A UV lamp tower needs a floor that keeps cleaning liquid from the 230 V parts below and carries the lamp frame. Positions are from the tower's axis, in mm.

- Below: four posts, 30 square, M8 threads, at (±88, ±58).
- Above: four columns, M6 threads, at (±86, ±92.5); mirrors held by M4 screws at (0, ±38) and (±86, 0).
- Lamp holders, bodies 46 x 24, at (±28, ±78) and, turned 90 degrees, (±126, 0). Their flanges seal from below, with two M3 screws 34 apart.
- Fan: 56 bore at (-39, 0), four M4 screws on a 50 square. Cable grommet: 35 hole at (36, -28). M4 earth point at (-30, 40).
- Tower skin: inside 327 wide, with flats 102.5 from the axis. A sponge strip round the edge seals at 2 mm.

Someone may push the tower with 70 N, 793 above this floor. 300 a year.

One flat plate can do all of this, so it is laser-cut from 5 mm 5052 aluminium, then drilled and tapped. Aluminium resists the cleaning liquid, and left bare it gives the earth screw good contact.

The push is easily carried. It is worst toward a corner, where two opposite columns, 253 mm apart, take it all: 70 x 793 / 253 loads each with 220 N. Each column stands 34.5 mm beside its post, so the plate bends with 7.6 N m. A strip only as wide as the post, less the 9 mm screw hole, 21 x 5 mm, sees about 87 MPa; in temper H32 the plate yields at about 190 MPa. The 5 mm also gives the M3 and M4 screws a full thread, so lamp holders, fan and earth point need no nuts.

The outline follows the skin's inside at a distance of 2 mm, for the sponge strip. Each lamp opening is 46.6 x 24.6 mm, 0.3 mm clear all round the holder, whose flange covers the gap from below.

The part in CadQuery (millimetres):

```python
"""Bay floor. The wet side's floor, over the 230 V parts: its edge, the lamp holders and the fan are sealed, and the riser's grommet has a rim."""

import math
import cadquery as cq

SIDES = (1, -1)
CLEAR = {3: 3.4, 4: 4.5, 5: 5.5, 6: 6.6, 8: 9}  # clearance holes by thread
PLATE_T = 5


def both(x, *rest):
    return [(s * x, *rest) for s in SIDES]


def corners(x, y, about=(0, 0)):
    return [(about[0] + s * x, about[1] + t * y) for t in (-1, 1) for s in SIDES]


def tan(degrees):
    return math.tan(math.radians(degrees))


TOWER_W, TOWER_D, TOWER_R, SHELL_WALL = 332, 276, 145, 2.5
RECESS_Y = 105
RECESS_W = 200
RECESS_SLOPE = 30
PEDESTALS = corners(88, 58)
SEAL_GAP = 2
COLUMN_X, COLUMN_FACE = 86, RECESS_Y - SHELL_WALL
COLUMNS = corners(COLUMN_X, COLUMN_FACE - 10)
TAB_SCREW_Y = 12
WIDE_BAY = (50, [(48, 0), (73, 52)], (28, -28))  # about 430 uW/cm2 at 1 m
NARROW_BAY = (98, [(17, 0), (48, 18), (58, 48)], (0,))  # the lamp and two whole images of it, each half as bright: about 300
BAYS = [(0, WIDE_BAY), (180, WIDE_BAY), (90, NARROW_BAY), (270, NARROW_BAY)]
LAMP_OFF = 28
SOCKET = (46, 24, 20)
SOCKET_SCREWS = [(0, 17), (0, -17)]
FAN_AT = (-39, 0)
FAN_PITCH = 50
FAN_BORE = 56
FAN_SCREWS = corners(FAN_PITCH / 2, FAN_PITCH / 2, FAN_AT)
TRUNK_X = 36
RISER_AT, RISER_GROMMET = (TRUNK_X, -28), (35, 28)  # it passes the plugs, but lets little of the fan's air back
BAY_EARTH = (-30, 40)
MIRRORS = [cq.Location((0, 0, 0), (0, 0, 1), turn) * cq.Location((0, -bay[0], 0)) for turn, bay in BAYS]
LAMPS = [
    mirror_at * cq.Location((x, -LAMP_OFF, 0))
    for mirror_at, (turn, bay) in zip(MIRRORS, BAYS)
    for x in bay[2]
]
TAB_SCREWS = [(mirror_at * cq.Location((0, TAB_SCREW_Y, 0))).toTuple()[0][:2] for mirror_at in MIRRORS]


def half_oval(inset):
    """The front shell's curve. Its arcs are centred behind the seam, which gives it draft there."""
    return (
        cq.Workplane("XY")
        .pushPoints([(0, TOWER_R - TOWER_D / 2)])
        .slot2D(TOWER_W - 2 * inset, 2 * (TOWER_R - inset))
        .extrude(PLATE_T)
    )


def tower_plate(inset):
    half = half_oval(inset)
    return half.intersect(half.rotate((0, 0, 0), (0, 0, 1), 180))


def shell_plate(inset):
    """A level cut through both shells and their recesses."""
    floor, half, deep = RECESS_Y - inset, RECESS_W / 2 + inset * tan(45 - RECESS_SLOPE / 2), 45
    recess = (
        cq.Workplane("XY")
        .polyline([*both(-half, floor), *both(half + deep * tan(RECESS_SLOPE), floor + deep)])
        .close()
        .extrude(PLATE_T)
    )
    return (
        tower_plate(inset)
        .cut(recess)
        .cut(recess.rotate((0, 0, 0), (0, 0, 1), 180))
        .edges("|Z")
        .filter(lambda e: abs(e.Center().y) > floor + 1)
        .fillet(6 - inset)
        .edges("|Z")
        .filter(lambda e: abs(abs(e.Center().y) - floor) < 0.01)
        .fillet(2 + inset)
    )


def core_plate(plate):
    """The plate with the holes for columns, mirrors, fan and cable grommet."""
    for d, places in ((CLEAR[6], COLUMNS), (CLEAR[4], TAB_SCREWS), (FAN_BORE, [FAN_AT]), (RISER_GROMMET[0], [RISER_AT])):
        plate = plate.pushPoints(places).circle(d / 2).cutThruAll()
    return plate


plate = (
    core_plate(shell_plate(SHELL_WALL + SEAL_GAP))
    .pushPoints(LAMPS)
    .rect(SOCKET[0] + 0.6, SOCKET[1] + 0.6)
    .cutThruAll()
    .pushPoints([lamp * cq.Location((x, y, 0)) for lamp in LAMPS for x, y in SOCKET_SCREWS])
    .circle(3 / 2)
    .cutThruAll()
)
for d, places in ((CLEAR[8], PEDESTALS), (4, [BAY_EARTH, *FAN_SCREWS])):
    plate = plate.pushPoints(places).circle(d / 2).cutThruAll()

result = plate
```
